Between a stepper motor and the machine frame there must be room for a shaft coupling. This part makes that room and keeps motor and screw in line. Datum: the screw's axis at the frame's face.

- Frame: M4 threads on a 47.14 mm square, and two 4 mm dowels standing 5 mm proud at x ±23.57, y −14.
- Motor: NEMA 23, 56.4 mm square, pilot 38.1 mm, shaft 21 mm long. The same four screws hold it.
- The lead screw's end stands out 8.5 mm and must not touch the motor's shaft.
- Coupling: 20 mm across, from 1.5 to 26.5 mm. The set screw that grips the motor's shaft, at 22.5 mm, must be reached with a hex key after assembly.
- Torque 0.55 N m.
- Nothing may reach further than 28.5 mm from the axis, measured square to the sides.
- 2,400 a year, for three axes.

The two shaft ends take 21 + 8.5 = 29.5 mm. A height of 31 mm leaves 1.5 mm between them.

At 2,400 a year a square tube extruded in 6063 pays: slice it, face both ends, bore it. It has the motor's own 56.4 mm outline. The 38.2 mm bore takes the pilot with 0.1 mm of play, and clearance holes in the solid corners pass the four screws.

At the frame end one dowel meets a round hole of 4.05 mm and the other a short slot. The pair fixes the position without fighting over its spacing, so the spacer returns to the same place after a motor change.

Windows 20 mm wide and 22 mm high go through two opposite sides, from 4.5 to 26.5 mm. The motor's set screw lies well within them.

The model, in CadQuery:

```python
"""Motor spacer. Its bore takes the NEMA 23 pilot; the windows let a key reach the coupling."""

import math
import cadquery as cq

CLEAR = {3: 3.4, 4: 4.5, 5: 5.5, 6: 6.6}
DOWEL_D = 4
DOWEL_L = 10
DOWEL_PLAY = 0.05
DOWEL_SLOT = 1
LEAD_IN = 0.5  # chamfer at the mouth of each seat
DRILL_POINT = 140
REAM_STOCK, REAM_ROOM = 0.2, 0.6  # a reamer's hole is drilled this much smaller, and if blind this much deeper
MOTOR_S = 56.4
MOTOR_HOLES = 47.14
MOTOR_BOLTS = [(u * MOTOR_HOLES / 2, v * MOTOR_HOLES / 2) for u in (-1, 1) for v in (-1, 1)]
SPACER_DOWELS = [(u * MOTOR_HOLES / 2, -14) for u in (-1, 1)]  # they centre each spacer, and so its motor, on the screw
SPACER_H, SPACER_BORE, SPACER_R, WINDOW_W, WINDOW_H, WINDOW_R = 31, 38.2, 3, 20, 22, 6.5

DOWEL_WAY = DOWEL_D + DOWEL_PLAY
SPACER_DOWEL_DEPTH = DOWEL_L / 2 + 1


def reamed(d, depth, point):
    """The tool for a blind reamed hole that goes up from point, with a lead-in."""
    core, floor = round(d - REAM_STOCK, 1), depth + REAM_ROOM
    tip = core / 2 / math.tan(math.radians(DRILL_POINT / 2))
    return (
        cq.Workplane("XZ", origin=point)
        .polyline([
            (0, 0),
            (d / 2 + LEAD_IN, 0),
            (d / 2, LEAD_IN),
            (d / 2, depth),
            (core / 2, depth),
            (core / 2, floor),
            (0, floor + tip),
        ])
        .close()
        .revolve(360, (0, 0, 0), (0, 1, 0))
    )


spacer = (
    cq.Workplane("XY")
    .box(MOTOR_S, MOTOR_S, SPACER_H, centered=(True, True, False))
    .edges("|Z")
    .fillet(SPACER_R)
    .faces(">Z")
    .workplane(origin=(0, 0, SPACER_H))
    .hole(SPACER_BORE)
    .edges(cq.selectors.RadiusNthSelector(-1))
    .chamfer(LEAD_IN)
    .faces(">Z")
    .workplane(origin=(0, 0, SPACER_H))
    .pushPoints(MOTOR_BOLTS)
    .hole(CLEAR[4])
)

spacer = spacer.cut(reamed(DOWEL_WAY, SPACER_DOWEL_DEPTH, (*SPACER_DOWELS[0], 0)))

dowel_slot = (
    cq.Workplane("XY")
    .pushPoints([SPACER_DOWELS[1]])
    .slot2D(DOWEL_SLOT + DOWEL_WAY, DOWEL_WAY)
    .extrude(SPACER_DOWEL_DEPTH)
)
windows = (
    cq.Workplane("XY", origin=(0, 0, SPACER_H / 2))
    .box(2 * MOTOR_S, WINDOW_W, WINDOW_H)
    .edges("|X")
    .fillet(WINDOW_R)
)

result = spacer.cut(dowel_slot).cut(windows)
```
